Behind the flasks of an incubator shaker, an air duct with fans, heater and cooling coil stands against the chamber's rear wall. This part screens it off and lets air in low and out high.

Datum: middle of the chamber floor. The chamber is 544 wide and 690 high, and spilt liquid may stand 12 deep. The duct is 270 wide inside. Its front flanges offer screw places at x ±145, heights 70, 220, 471 and 602, and there is one at x 0, height 379. Two 120 mm fans sit at x ±63, height 564, about 6 behind the part's front face. The coil, 220 wide and 170 high, is centred at height 175.

Fingers must not reach fans or heater. Air runs from 4 to 80 °C, often wet; the face is wiped with 70% ethanol. It must come off for cleaning. 600 a year.

Wet air and ethanol call for stainless 304. One laser-cut sheet of 1.21 mm does the job, with 16 mm flanges bent back at both sides to stiffen the tall edges.

The sheet is 542 wide, 1 mm clear of each wall. It starts 13 above the floor, so its lower edge stays out of a spill, and ends 1 below the roof.

Both grilles use one slot, 12.7 × 5.5, too narrow for a finger, with webs of about 3 mm. The upper has 17 × 13 slots in front of the fans, 15,400 mm² open. The lower has 14 × 20 in front of the coil, 19,600 mm², so the return side is the easier one. Both stay within the duct's width. Nine 4.5 holes match the duct, and the part comes off towards the front once the platform, its carrier, the lamp and the shelf rails are out of its way. It has to be tipped, top edge first, and lifted over the shaker's three crank pins: they stay in place and stand 31 above the floor, 18 higher than its lower edge.

The model, in CadQuery:

```python
"""Baffle.

The origin is on the room's floor, under the middle of the cabinet's front;
the chamber's floor is at z = 325.
"""

import cadquery as cq

BOTH = (-1, 1)
LINER_T = 1.21
CLEAR = 4.5
CHAMBER = 272
FLOOR = 325
ROOF = 1015
BAFFLE_Y = 575
SILL = 12  # keeps a spill in the chamber
SLOT, SLOT_PITCH = (12.7, 5.5), (15.8, 8.5)
GRILLES = [(889, 17, 13), (486, 14, 20)]  # height, columns, rows
BAFFLE_SCREWS = [(x * 145, z) for x in BOTH for z in (395, 545, 796, 927)] + [(0, 704)]

edge = CHAMBER - 1
start, end = FLOOR + SILL + 1, ROOF - 1
baffle = (
    cq.Workplane("XY", origin=(0, BAFFLE_Y, start))
    .polyline([
        (-edge, 16),
        (-edge, 0),
        (edge, 0),
        (edge, 16),
        (edge - LINER_T, 16),
        (edge - LINER_T, LINER_T),
        (-edge + LINER_T, LINER_T),
        (-edge + LINER_T, 16),
    ])
    .close()
    .extrude(end - start)
)
# inside of the bends, then outside
baffle = baffle.edges("|Z").edges(">>Y[1]").fillet(LINER_T)
baffle = baffle.edges("|Z").edges("<Y").fillet(2 * LINER_T)

for z, columns, rows in GRILLES:
    slots = (
        cq.Workplane("XZ", origin=(0, BAFFLE_Y, z))
        .rarray(*SLOT_PITCH, columns, rows)
        .rect(*SLOT)
        .extrude(-4)
    )
    baffle = baffle.cut(slots)

screws = (
    cq.Workplane("XZ", origin=(0, BAFFLE_Y, 0))
    .pushPoints(BAFFLE_SCREWS)
    .circle(CLEAR / 2)
    .extrude(-10)
)
baffle = baffle.cut(screws)

result = baffle
```
